This plate is the floor of a rectifier module. It carries the circuit and passes its heat to an earthed heat sink. Positions are from the plate's centre.

- Heat sink: flat, four M6 bolts on 95 x 53 mm. Each presses with 4,200 N on a ring of 6.8 mm inside and 8.6 mm outside diameter on the top face.
- Six clad ceramic tiles are soldered on top, over patches of 20.5 x 22 mm at x = 0 and ±25.5, y = −16.5 and 10.5. Each passes 110 W.
- Cooling after soldering lifts the middle away from the sink by up to 0.17 mm between the bolts (estimate).
- A plastic housing rests on the top face and is glued round the edge. Its opening is 105.6 x 64.1 mm. Its rim hangs 2.4 mm below the top face and must not touch the sink.
- Mass 200 g at most.
- 50,000 a year.

Heat from six small patches has to spread and the tiles must solder on, so the plate is copper, nickel plated. At 105 x 63.5 mm it leaves 0.3 mm all round for the glue.

It is 3 mm thick and weighs about 171 g; 4 mm would weigh about 230 g and break the limit. The 3 mm also puts the metal 0.6 mm below the housing's rim in the middle.

Soldering hollows the cooling face, so it is ground beforehand to a sphere of 8 m radius. That is 54.4² / (2 × 8000) = 0.18 mm convex between the bolts, slightly more than the expected lift. At the corners the metal still stands about 0.37 mm proud of the rim.

The outline is blanked with 1.5 mm corners. The four 6.5 mm holes leave only 1.75 mm to the ends of the plate, too little to punch cleanly, so they are drilled.

CAD program (FreeCAD, mm):

```python
"""Baseplate. Drawn as ground: soldering the tiles on draws most of the crown back, and the bolts pull the rest flat."""

import math
import FreeCAD as App
import Part
from FreeCAD import Vector

BASE_L, BASE_W, BASE_R = 105, 63.5, 1.5
BASE_T = 3
CROWN_R = 8000                                              # the cooling face is 0.18 convex between the bolts
BOLT_X, BOLT_Y, BOLT_HOLE = 95, 53, 6.5
BOLTS = [(x, y) for x in (-BOLT_X / 2, BOLT_X / 2) for y in (-BOLT_Y / 2, BOLT_Y / 2)]


def crown_z(r):
    """Height of the cooling face at r from its middle."""
    return CROWN_R - math.sqrt(CROWN_R ** 2 - r ** 2)


reach = math.hypot(BASE_L, BASE_W) / 2
base = Part.makeBox(BASE_L, BASE_W, BASE_T, Vector(-BASE_L / 2, -BASE_W / 2, 0))
base = base.makeFillet(BASE_R, [e for e in base.Edges if e.BoundBox.ZLength > BASE_T / 2])

middle = Vector(0, 0, 0)
rim = Vector(reach, 0, crown_z(reach))
circle = Part.Circle(Vector(0, 0, CROWN_R), Vector(0, -1, 0), CROWN_R)
crown = Part.Arc(circle, circle.parameter(middle), circle.parameter(rim)).toShape()
sides = Part.makePolygon([rim, Vector(reach, 0, BASE_T), Vector(0, 0, BASE_T), middle])
profile = Part.Face(Part.Wire([crown] + sides.Edges))
base = base.common(profile.revolve(Vector(0, 0, 0), Vector(0, 0, 1), 360))

holes = [Part.makeCylinder(BOLT_HOLE / 2, BASE_T + 2, Vector(x, y, -1)) for x, y in BOLTS]
base = base.cut(holes)

result = base
Part.show(result)
```
